- Fixed part of one half of a drone's V-tail; it steers with a moving flap along its rear edge and pulls off for transport.
- Datum: the hinge line at the root; x forward, y along the hinge, z square to the panel (mm).
- Root face y 0: meets a fuselage stub with a symmetric section, 10 % thick, from x 118 to -49; the stub itself is cut off at x -4.5.
- Two carbon tubes of 6 mm, at x 84 and 24, are fixed in this part and slide 26 into the stub.
- A metal tab, 10 x 3, at x 48 is fixed 22 deep in this part and locks it.
- Flap: 240 long from the root, nose radius 4.4 about the hinge, moving 28° one way and 20° the other. A 2 mm pin carries its outer end, 8.4 deep in this part.
- Tail area needed: about 0.04 m² a side, flap included.
- Worst load: 12 N at y 140.
- 80 a year, left and right alike if possible.

Because the section is symmetric, one panel serves both sides when turned over, so I keep everything on the middle plane. It is ASA with a skin of about 0.95 mm, printed upright on its root rib. The fixed tip juts 55 mm back over the flap's space, so it needs a support column from the bed, 240 mm high.

The load brings 12 x 140 = 1,680 N mm to the root. The two tubes, at 16.5 mm³ each, take it at 51 MPa. They are glued 90 mm deep in sockets that thin webs tie to both skins, so the bending spreads into the shell over a good length. The tab has a socket of the same kind.

A panel about 310 mm long with a rounded tip gives 0.042 m². The flap ends at 240 mm, and the fixed tip beyond it holds the hinge pin in a 2.25 mm bore. At the root rib the cove is 5.2 mm in radius, 0.8 mm clear of the flap's nose; beyond the rib a flat web, 1.2 mm clear of the nose, closes the hollow in front. Three windows lighten the root rib, whose face stands back 0.25 mm from the stub.

CAD program (CadQuery, mm):

```python
"""Tail panel."""

import math
import cadquery as cq

GLUE = 0.15
TRAILING_EDGE = 1.2  # two beads
SKIN = 0.9
TANG_W = 10
TANG_T = 3
TANG_IN = 22
END_GAP = 0.6
COVE_GAP = 0.8
FIN_LEAD = [(118, 0), (108, 83), (94, 165), (80, 212), (63, 248), (44, 271), (21, 286), (-13, 300), (-45, 310)]
FIN_TRAIL = (-49, -53)  # at root and tip
TAIL_FOIL = ((0.142, 0.122, 0.121, 0.099),) * 2  # 10 % thick, symmetric
FIN_ROD_XS = (84, 24)
FIN_ROD = 6
FIN_ROD_IN = 90
FIN_LOCK_X, FIN_ROOT_GAP = 48, 0.25
FIN_WINDOWS = ((35, 9, 7), (67, 20, 10), (100, 16, 6))  # in the root rib: x, length, height
RUDDERVATOR_SPAN = 240
RUDDERVATOR_NOSE = 4.4
FIN_LIP = 3
TIP_PIN = (2, 16, 7)  # diameter, length, depth in the ruddervator


def block(x, y, z):
    """A box between two values on each axis."""
    return cq.Workplane("XY", origin=(x[0], y[0], z[0])).box(x[1] - x[0], y[1] - y[0], z[1] - z[0], centered=False)


def spanwise(d, x, y0, y1):
    return cq.Workplane("XZ", origin=(x, y0, 0)).circle(d / 2).extrude(y0 - y1)


def about(middle, size):
    return (middle - size / 2, middle + size / 2)


def steps(start, end, count):
    return [start + (end - start) * k / count for k in range(count + 1)]


def ordinate(foil, side, t, chord, thick=1):
    """Height of the upper (1) or lower (-1) face over the chord line, t of the chord from the nose."""
    a, b, c, d = foil[side < 0]
    shape = a * (1 - t) ** 3 + 3 * b * t * (1 - t) ** 2 + 3 * c * t * t * (1 - t) + d * t**3
    return side * (thick * chord * math.sqrt(t) * (1 - t) * shape + t * TRAILING_EDGE / 2)


def foil_points(foil, lead, trail, z, thick=1, wall=0):
    """Points (x, z) from the trailing edge over the nose and back, a wall inside the skin."""
    chord, end, points = lead - trail, 1, []
    height = lambda side, t: ordinate(foil, side, t, chord, thick)
    while wall and height(1, end) - height(-1, end) < 2 * wall + 1:
        end -= 0.002
    skip = 0.7 if wall else 0  # the hollow's nose is blunter than the skin's
    for k in range(-12, 13):
        side, t = (1 if k < 0 else -1), end * ((abs(k) + skip) / (12 + skip)) ** 2
        slope = (height(side, t + 1e-6) - height(side, t)) / (1e-6 * chord)
        skin = wall and wall + 0.4 * (1 - 2 * t) ** 10  # a little thicker at nose and tail
        inward = skin * side / math.hypot(1, slope)
        if k:
            points.append((lead - t * chord - inward * slope, z + height(side, t) - inward))
        else:
            points.append((lead - 1.1 * skin, z + (height(1, 2 * t) + height(-1, 2 * t)) / 2))
    return points


def foil_section(foil, y, *sizes, wall=0):
    points = [cq.Vector(x, y, z) for x, z in foil_points(foil, *sizes, wall=wall)]
    skin = cq.Edge.makeSpline(points, parameters=list(range(len(points))))
    return cq.Wire.assembleEdges([skin, cq.Edge.makeLine(points[-1], points[0])])


def fin_row(share):
    """y, leading edge and trailing edge of the tail panel, a share of the way along its leading edge."""
    lead = cq.Edge.makeSpline([cq.Vector(x, y, 0) for x, y in FIN_LEAD]).positionAt(share)
    return lead.y, lead.x, FIN_TRAIL[0] + (FIN_TRAIL[1] - FIN_TRAIL[0]) * lead.y / FIN_LEAD[-1][1]


def fin_body(start, end, wall=0):
    sections = [foil_section(TAIL_FOIL, *fin_row(share), 0, wall=wall) for share in steps(start, end, 18)]
    return cq.Workplane(obj=cq.Solid.makeLoft(sections))


def tang_room(x, y0, y1, grow):
    return block(about(x, TANG_W + 2 * grow), (y0, y1), about(0, TANG_T + 2 * grow))


def make_tail_panel():
    web = RUDDERVATOR_NOSE + COVE_GAP + SKIN
    room = (
        fin_body(0.005, 0.82, SKIN + 0.05)
        .cut(block(about(web, 1), (0, RUDDERVATOR_SPAN + 2), (-10, 10)))
        .cut(block((-60, web), (RUDDERVATOR_SPAN, RUDDERVATOR_SPAN + 3), (-10, 10)))
        .cut(block((-4, web), (RUDDERVATOR_SPAN, RUDDERVATOR_SPAN + 9), (-10, 10)))
    )
    for x in FIN_ROD_XS:
        room = room.cut(spanwise(FIN_ROD + 2.2, x, 0, FIN_ROD_IN + 2))
        room = room.cut(block(about(x, 1), (0, FIN_ROD_IN + 2), (-10, 10)))
    # Leaves the tab's socket standing in a hollow, tied to both skins.
    room = room.cut(tang_room(FIN_LOCK_X, 0, TANG_IN + 2, 1.3))
    room = room.cut(block(about(FIN_LOCK_X, 1), (0, TANG_IN + 2), (-20, 20)))

    panel = (
        fin_body(0, 1)
        .cut(room)
        .cut(block((-60, FIN_LIP), (-1, RUDDERVATOR_SPAN + END_GAP), (-10, 10)))
        .cut(spanwise(2 * (RUDDERVATOR_NOSE + COVE_GAP), 0, -1, RUDDERVATOR_SPAN + END_GAP))
        .cut(spanwise(TIP_PIN[0] + 0.25, 0, RUDDERVATOR_SPAN, RUDDERVATOR_SPAN + TIP_PIN[1] - TIP_PIN[2] + 1))
    )
    for x in FIN_ROD_XS:
        panel = panel.cut(spanwise(FIN_ROD + GLUE, x, -1, FIN_ROD_IN + 0.5))
    panel = panel.cut(tang_room(FIN_LOCK_X, -1, TANG_IN + 0.5, GLUE))
    for x, length, height in FIN_WINDOWS:
        panel = panel.cut(cq.Workplane("XZ", origin=(x, 0, 0)).slot2D(length, height).extrude(-4))
    return panel.cut(block((-60, 200), (-1, FIN_ROOT_GAP), (-20, 20)))


result = make_tail_panel()
```
